We need 1,500 lower housings a year for a benchtop laboratory machine; each encloses a warm motor and mains wiring and carries the controls. From the centre of its lower edge, metal posts pass it at (±124, ±84) with 18 mm necks between shoulders at heights 120 and 123, a 281 mm square, 2 mm sheet closes the bottom from inside, and an upper housing 286.7 mm square inside overlaps it from height 152. An 84 mm motor hangs on the centre line from height 117.5 down to 45.5, on a bracket that comes from above. It holds two snap-in switches (21 × 37 mm openings) and three 6.4 mm lamps in front, an M16 cord gland and a 12.5 mm fuse holder with flats behind, and a 70 × 132 mm circuit board with holes on a 60 × 122 mm pattern. Cables need tying, and warm air must get out.

Flame-retardant ABS suits a housing round mains parts, and moulding gives walls, bosses and openings in one shot.

A 3 mm bulkhead at height 120 fits exactly between the posts' shoulders, with 18.6 mm holes for the necks. The posts carry the machine and the base only hangs on them. The inside drafts 0.6° away from the bulkhead on both sides, so the tool opens up and down.

The bulkhead has a 160 × 216 mm opening for motor and bracket. It is shifted 25 mm to one side, which leaves solid bulkhead for the board on the other. Four cored bosses, 9 mm long, take thread-forming screws. Two slots beside the opening leave 5 mm bars for cable ties.

Slides form the front and rear openings. The fuse hole has flats 12 mm apart, so the holder cannot turn. Twelve 3 × 50 mm slots in the rear wall let warm air out.

The model, in FreeCAD:

```python
"""Base.

The origin is the centre of the lower edge. BULKHEAD_Z and the heights of switches, lamps,
gland and fuse count from the table, which lies FOOT_H lower.
"""

from math import radians, tan
import FreeCAD as App
import Part
from FreeCAD import Vector

WALL, DRAFT = 3, 0.6
LEAN = tan(radians(DRAFT))
FOOT_H = 10
BASE_W, BASE_R, BASE_H = 288, 17, 158  # width at the bottom
PLATE_T = 2
PILLAR_X = 124
PILLAR_Y = 84
PILLAR_L = 118
NECK_HOLE = 18.6
PILLARS = [(i * PILLAR_X, j * PILLAR_Y) for i in (1, -1) for j in (1, -1)]
BULKHEAD_Z = FOOT_H + PLATE_T + PILLAR_L  # underside of the base's bulkhead
OPENING_X, OPENING_W, OPENING_L = -25, 160, 216  # in the bulkhead
TIE_BARS = [(OPENING_X + OPENING_W / 2 + 2.5, y) for y in (-75, 75)]
VENT_W, VENT_L, VENT_PITCH, VENTS = 3, 50, 9, 12
SWITCHES = [(57, 57), (99, 57)]
SWITCH_CUT = (21, 37)
LAMPS, LAMP_HOLE = [(57, 84), (99, 84), (119, 57)], 6.4
GLAND_AT = (90, 45)
GLAND_HOLE = 16.2
FUSE_AT = (45, 45)
FUSE_HOLE = 12.7
FUSE_FLATS = 12
BOARD_X = 98
BOARD_W = 70
BOARD_L = 132
BOARD_BOSS = 9
BOARD_HOLES = [(i * (BOARD_W / 2 - 5), j * (BOARD_L / 2 - 5)) for i in (1, -1) for j in (1, -1)]


def rounded_rectangle(w, l, r, z):
    """The outline of a w x l rectangle with round corners, centred on the z axis."""
    x, y = w / 2 - r, l / 2 - r
    arcs = [
        Part.makeCircle(r, Vector(cx, cy, z), Vector(0, 0, 1), 90 * i, 90 * i + 90)
        for i, (cx, cy) in enumerate([(x, y), (-x, y), (-x, -y), (x, -y)])
    ]
    edges = []
    for arc, following in zip(arcs, arcs[1:] + arcs[:1]):
        edges += [arc, Part.makeLine(arc.Vertexes[-1].Point, following.Vertexes[0].Point)]
    return Part.Wire(edges)


def slot(length, width, height):
    """A slot-shaped block that is long in y and stands on the origin."""
    r = width / 2
    y = length / 2 - r
    outline = [
        Part.LineSegment(Vector(r, -y, 0), Vector(r, y, 0)),
        Part.Arc(Vector(r, y, 0), Vector(0, y + r, 0), Vector(-r, y, 0)),
        Part.LineSegment(Vector(-r, y, 0), Vector(-r, -y, 0)),
        Part.Arc(Vector(-r, -y, 0), Vector(0, -y - r, 0), Vector(r, -y, 0)),
    ]
    return Part.Face(Part.Wire([c.toShape() for c in outline])).extrude(Vector(0, 0, height))


def drafted(w, l, r, z0, z1, draft):
    """A block with round corners that is w x l at z0 and narrows toward z1."""
    less = abs(z1 - z0) * tan(radians(draft))
    return Part.makeLoft([
        rounded_rectangle(w, l, r, z0),
        rounded_rectangle(w - 2 * less, l - 2 * less, r - less, z1),
    ], True, True)


def edges_at(shape, z):
    """The edges of a shape that lie at height z."""
    return [e for e in shape.Edges if abs(e.CenterOfMass.z - z) < 1e-3]


def base_room():
    """The inside of the base, below its bulkhead."""
    top = BULKHEAD_Z - FOOT_H
    room = drafted(BASE_W - 2 * WALL, BASE_W - 2 * WALL, BASE_R - WALL, 0, top, DRAFT)
    return room.makeFillet(WALL / 4, edges_at(room, top))


deck = BULKHEAD_Z - FOOT_H
waist = BASE_W - 2 * WALL - 2 * (deck + WALL) * LEAN
above = drafted(waist, waist, BASE_R - WALL - (deck + WALL) * LEAN, deck + WALL, BASE_H, -DRAFT)
above = above.makeFillet(WALL / 4, edges_at(above, deck + WALL))

base = drafted(BASE_W, BASE_W, BASE_R, 0, BASE_H, DRAFT)
base = base.cut(base_room()).cut(above)

opening = Part.Face(rounded_rectangle(OPENING_W, OPENING_L, 15, deck)).extrude(Vector(0, 0, WALL))
cuts = [opening.translated(Vector(OPENING_X, 0, 0))]
cuts += [Part.makeCylinder(NECK_HOLE / 2, WALL, Vector(x, y, deck)) for x, y in PILLARS]
cuts += [slot(12, 4, WALL).translated(Vector(x + 4.5, y, deck)) for x, y in TIE_BARS]
base = base.cut(cuts)

bosses = []
for x, y in BOARD_HOLES:  # cored bosses for thread-forming screws
    foot = Vector(BOARD_X + x, y, deck - BOARD_BOSS)
    boss = Part.makeCone(3, 3.2, BOARD_BOSS, foot)
    bosses.append(boss.cut(Part.makeCone(1.2, 1.15, BOARD_BOSS, foot)))
base = base.multiFuse(bosses).removeSplitter()

front, back = -BASE_W / 2, BASE_W / 2
inward = Vector(0, -1, 0)  # from the back
cuts = []
for x, z in SWITCHES:
    corner = Vector(x - SWITCH_CUT[0] / 2, front, z - FOOT_H - SWITCH_CUT[1] / 2)
    cuts.append(Part.makeBox(SWITCH_CUT[0], 2 * WALL, SWITCH_CUT[1], corner))
for x, z in LAMPS:
    cuts.append(Part.makeCylinder(LAMP_HOLE / 2, 2 * WALL, Vector(x, front, z - FOOT_H), Vector(0, 1, 0)))

# cord, fuse and vents
x, z = FUSE_AT[0], FUSE_AT[1] - FOOT_H
fuse = Part.makeCylinder(FUSE_HOLE / 2, 2 * WALL, Vector(x, back, z), inward)
flats = Part.makeBox(FUSE_FLATS, 2 * WALL, 2 * FUSE_HOLE,
                     Vector(x - FUSE_FLATS / 2, back - 2 * WALL, z - FUSE_HOLE))
cuts.append(fuse.common(flats))
cuts.append(Part.makeCylinder(GLAND_HOLE / 2, 2 * WALL, Vector(GLAND_AT[0], back, GLAND_AT[1] - FOOT_H), inward))
upright = App.Rotation(Vector(1, 0, 0), 90)
for i in range(VENTS):
    x = -50 + (i - (VENTS - 1) / 2) * VENT_PITCH
    place = App.Placement(Vector(x, back, deck - 40), upright)
    cuts.append(slot(VENT_L, VENT_W, 2 * WALL).transformed(place.toMatrix()))
base = base.cut(cuts)

result = base.removeSplitter()
Part.show(result)
```
